Two live copper bars lie in the middle of a cast box in a drone's frame. The ends of the box are open to rain through the arm hinges. A barrier on each side shuts the bars' room off.

- Datum: middle of the box's floor.
- The box is 38.5 mm wide at the floor and 40.2 mm at the top, 48.5 mm high, as cast with draft. A lid closes it.
- Four power leads of 6.5 mm pass through in two stacks, 10 mm either side of the middle. In each stack they lie 27.6 and 34.4 mm above the floor.
- Leads are already on the bars when the barrier goes in from above.
- No load but splashes, damp and vibration.
- 2000 a year.

Cast walls vary, and the leads have to be sealed as well, so a rigid plate would need its own gasket. Closed-cell foam is wall and gasket in one. It is cut from 6 mm sheet on a steel-rule die, a cheap tool that gives outline and slots in one stroke.

The outline follows the box's taper and is 0.6 mm larger all round, so the foam is squeezed against both walls, the floor and the lid. The corners have a 2 mm radius.

Each stack of two leads gets one upright slot, 6.5 mm wide and 13.3 mm high. Two separate holes would leave a strip only 0.3 mm thick between them, which would tear. If the slots were closed all round, the foam couldn't go down over leads that are already on the bars. So each slot has a plain cut from its lower end to the bottom edge, 25 mm long, from one more rule in the die. The foam is soft enough to be pushed down over the leads, and the squeeze between the walls shuts the cuts.

The slots alone don't seal: beside its two round leads each leaves about 11 mm² open, where water could reach the live bars. So once the leads lie in place, neutral-cure silicone of the alkoxy kind is pressed into these gaps, before the lid goes on. It gives off only alcohol as it cures, while the acetic and oxime kinds give off vapours that can corrode the copper. Whoever changes a lead has to cut it away and fill the gaps afresh.

CAD program (build123d, mm):

```python
"""Bulkhead. A slot grips each bar's two leads, which come in by a cut from the bottom edge. Drawn flat, with x across the box and y up; the middle of the box's floor lies at x = -279.5, y = -22.5."""

import math
from build123d import *

FRONT, REAR = -1, 1
DRAFT = 1
MEMBER_H = 52
MEMBER_WALL = 3.5
MEMBER_FLOOR = 3.5
MEMBER_Y = {FRONT: (255, 304), REAR: (216, 254)}  # outer faces of the cast box at its foot; this part uses only the FRONT pair
MEMBER_TOP = MEMBER_H / 2
FLOOR_TOP = MEMBER_FLOOR - MEMBER_TOP
BUS = (116, 12, 4)
BUS_Y = (-289.5, -269.5)
INSULATOR_H = 25
BUS_Z = FLOOR_TOP + INSULATOR_H
BULKHEAD_T = 6
POWER_D = 6.5
CUT_W = 0.1  # a single rule's cut, which takes out no foam; it has a width only in the drawing


def tan(degrees):
    return math.tan(math.radians(degrees))


def outline(points, radius=0, plane=Plane.XY):
    """A face through corner points, with rounded corners."""
    if sum(a[0] * b[1] - a[1] * b[0] for a, b in zip(points, points[1:] + points[:1])) < 0:
        points = points[::-1]
    face = Face(Wire.make_polygon([Vector(*p) for p in points]))
    return plane * (face.fillet_2d(radius, face.vertices()) if radius else face)


BUS_TOP = BUS_Z + BUS[2]
LUG_T = 2
LUG_BARREL = 6.8


def bulkhead_corners():
    """The cross-section of the box's inside, 0.6 larger all round."""
    lean = MEMBER_H * tan(DRAFT)
    near, far = (-y + s * (MEMBER_WALL + lean - 0.6) for y, s in zip(MEMBER_Y[FRONT], (-1, 1)))
    return [(far + lean, FLOOR_TOP - 0.6), (near - lean, FLOOR_TOP - 0.6), (near, MEMBER_TOP + 0.6), (far, MEMBER_TOP + 0.6)]


with BuildPart() as bulkhead:
    with BuildSketch():
        add(outline(bulkhead_corners(), 2))
        with Locations([(y, BUS_TOP + LUG_T) for y in BUS_Y]):
            SlotCenterToCenter(LUG_BARREL, POWER_D, rotation=90, mode=Mode.SUBTRACT)  # silicone fills the gaps beside the leads
            Rectangle(CUT_W, MEMBER_H, align=(Align.CENTER, Align.MAX), mode=Mode.SUBTRACT)  # from the slot down through the bottom edge
    extrude(amount=BULKHEAD_T)

result = bulkhead.part
```
